To turn a robot's head, a small servo drives the hollow neck shaft at its side through a pair of spur gears, and this part is the servo's gear. Its axis lies 50 mm from the neck's; the neck's gear is brass, module 1, with 50 teeth of 20° pressure angle, 8 mm wide and thinned by 0.18 mm. It sits on the 21 mm seat of a friction hub that clamps anything from 7 to 10 mm thick and slips at 1.8 N m; it turns to and fro at up to 60°/s, runs dry and should be quiet, and 11 are needed a year.

The centre distance and the mating gear leave 100 − 50 = 50 teeth of module 1. What remains open is material, width and play.

Dry and quiet points to acetal against the brass gear. The clutch limits the torque, so a tooth never sees more than 1.8 / 0.025 = 72 N. At 8 mm wide that is about 72 / (8 × 0.41) = 22 MPa at the root, which acetal bears at this slow speed. The width matches the neck's gear and suits the clamp.

I thin the teeth by 0.18, so that the pair doesn't bind when the plastic grows or the centres come out close. With the other gear's 0.18 the head has 0.36 / 25 = 0.8° of free play, the price of that safety.

The blank is turned and bored to 21.1, so that it slips freely on its seat, then hobbed; a moulding tool wouldn't pay for 11.

CAD program (CadQuery, mm):

```python
"""Servo gear."""

import math
import cadquery as cq


def polar(r, angle):
    return (r * math.cos(math.radians(angle)), r * math.sin(math.radians(angle)))


MODULE = 1
TEETH = 50
BACKLASH = 0.18
GEAR_W = 8
SLIP_HUB_SEAT = 21


def gear_outline():
    """Involute teeth of 20 degrees, one of them on +x."""
    pitch, angle = MODULE * TEETH / 2, math.radians(20)
    involute = lambda a: math.tan(a) - a
    half = lambda r: math.degrees((math.pi * MODULE / 2 - BACKLASH) / (2 * pitch) + involute(angle) - involute(math.acos(pitch * math.cos(angle) / r)))
    radii, step = (pitch - 1.25 * MODULE, pitch, pitch + MODULE), 360 / TEETH
    outline = cq.Workplane("XY").moveTo(*polar(radii[0], -half(radii[0])))
    for k in range(TEETH):
        rise, fall = ([polar(r, k * step + s * half(r)) for r in radii] for s in (-1, 1))
        outline = (
            outline.threePointArc(rise[1], rise[2])
            .lineTo(*fall[2])
            .threePointArc(fall[1], fall[0])
            .lineTo(*polar(radii[0], (k + 1) * step - half(radii[0])))
        )
    return outline.close()


SERVO_GEAR_BORE = SLIP_HUB_SEAT + 0.1

result = gear_outline().extrude(GEAR_W).faces(">Z").workplane(origin=(0, 0, 0)).hole(SERVO_GEAR_BORE)
```
